Four short posts carry the roof frame of a packaging cell, with two robots hanging from it, above the door frame. Measured up from the post's foot, which stands on a sill tube 60 mm wide, the underside of the 60 mm wide eave lies at 466 mm; both tubes run along the belt. A cross beam 60 wide and 120 high is welded to the inner face between 242 and 362 mm. Each post takes about 1.2 kN of weight, and should allow for 500 N along the belt, which covers both robots braking hard. Covers hang close outside, so across the cell the post must stay within the tubes' 60 mm; along the belt 90 mm is free, centred on the cross beam, since at one post two filter fans reach to 45 mm from its middle. Yearly need: 160.

The load that matters is the push along the belt, because the robots' accuracy depends on how little the roof sways. Across the cell the width is held to 60 mm, but along the belt there is room. I take an 80 × 60 mm tube with a 5 mm wall and set the 80 mm side along the belt, where it is 1.6 times as stiff as with the 60 mm side.

With both ends welded, 500 N gives 500 × 0.233 = 117 N m at the ends, about 4 MPa, and the post itself bends by only 0.02 mm. The rest of the sway comes from the tubes and joints around it.

It is 304 tube, sawn square to 466 mm and welded at both ends. Its 80 mm wide faces finish flush with sill and eave.

The part in OpenSCAD (millimetres):

```openscad
// Hood post.

$fn = 96;

HOUSING_Z = 1770;
ROOF_Z = 2400;
SKIN_T = 2;
HOOD_TUBE = 60;
HOOD_WALL = 5;
HOOD_POST_W = 80;
SILL_H = 100;
FOAM_FIT = 2;
HOOD_TOP = ROOF_Z - SKIN_T - FOAM_FIT;
w = HOOD_POST_W;
h = HOOD_TUBE;
wall = HOOD_WALL;
length = HOOD_TOP - HOOD_TUBE - HOUSING_Z - SILL_H;

module rounded_rect(x, y, r) {
    offset(r = r)
        square([x - 2 * r, y - 2 * r], center = true);
}

module tube() {
    linear_extrude(height = length)
        difference() {
            rounded_rect(w, h, 2 * wall);
            rounded_rect(w - 2 * wall, h - 2 * wall, wall);
        }
}

tube();
```
